Below the hub of a mowing spindle, this disc closes in three swinging blades and turns with them at 3,500 rpm among stones and wet grass. From the hub's flat underside, a 23.9 mm pilot projects 6 mm and three 4 mm blade pins 7 mm, at 50 mm radius; M4 threads lie at 35 mm radius, 34 degrees either side of each pin. The blades are 1 mm thick, 49 mm long from the pin and 10 to 13 mm wide, and pull 39 N each. A 90 mm screw cover bears 7.5 mm below the hub, with its rim 12 mm below. Need: 500 a year.

The disc must give the blades room to swing, stop them and support their pins. I turn it from acetal, which is light, takes knocks and doesn't rust.

An 80 mm boss bears on the hub. Outside it the face drops 2 mm, and the 1 mm blades swing in that slot. The boss stops a blade after about 114 degrees, when it lies almost wholly over the 118 mm disc, out of a stone's way.

Blind 4.2 mm holes, 5.6 deep, take the pins' ends, so a pin is held on both sides of its blade and stays covered from below. The 24 mm bore centres on the pilot. A 90.4 mm recess takes the cover flush, and six 4.5 mm holes pass its screws. The lower edge is chamfered 2 mm.

CAD program (CadQuery, mm):

```python
"""Blade disc, the way up it runs: the hub's underside lies at z = 14, and the disc's lower face at z = 2."""

import math
import cadquery as cq

DISC_D, DISC_FACE, DISC_TOP = 118, 2, 12
COVER_D = 90
COVER_T = 6.5
DISC_SCREW_R = 35
DISC_SCREW_SPREAD = 34
HUB_Z = 14
HUB_PILOT_D = 24
BLADE_STOP_R = 40
BLADE_PIN_D = 4
BLADE_PIVOT_R = 50
CLEAR = {3: 3.4, 4: 4.5, 5: 5.5, 6: 6.6, 8: 9, 10: 10.5}
SIDES = (1, -1)


def polar(radius, angle):
    return (radius * math.cos(math.radians(angle)), radius * math.sin(math.radians(angle)))


DISC_SCREWS = [polar(DISC_SCREW_R, 120 * k + s * DISC_SCREW_SPREAD) for k in range(3) for s in SIDES]


def turn(profile):
    """Revolves corners (radius, z) about z."""
    return cq.Workplane("XZ").polyline(profile).close().revolve(360, (0, 0, 0), (0, 1, 0))


def disc_profile(d, stop, recess):
    r, bore = d / 2, HUB_PILOT_D / 2
    return [
        (bore, COVER_T), (recess / 2, COVER_T), (recess / 2, DISC_FACE),
        (r - 2, DISC_FACE), (r, DISC_FACE + 2), (r, DISC_TOP - 0.5), (r - 0.5, DISC_TOP),
        (stop, DISC_TOP), (stop, HUB_Z), (bore + 0.4, HUB_Z), (bore, HUB_Z - 0.4),
    ]


def pin_bores(d, depth):
    """Holes with the drill's point."""
    r = d / 2
    bore = turn([
        (0, DISC_TOP + 1), (r, DISC_TOP + 1), (r, DISC_TOP - depth), (0, DISC_TOP - depth - 0.6 * r),
    ]).val()
    points = [polar(BLADE_PIVOT_R, 120 * k) for k in range(3)]
    return cq.Workplane("XY").pushPoints(points).eachpoint(lambda loc: bore.moved(loc))


result = (
    turn(disc_profile(DISC_D, BLADE_STOP_R, COVER_D + 0.4))
    .faces(">Z").workplane(origin=(0, 0, HUB_Z))
    .pushPoints(DISC_SCREWS).hole(CLEAR[4])
    .cut(pin_bores(BLADE_PIN_D + 0.2, 5.6))
)
```
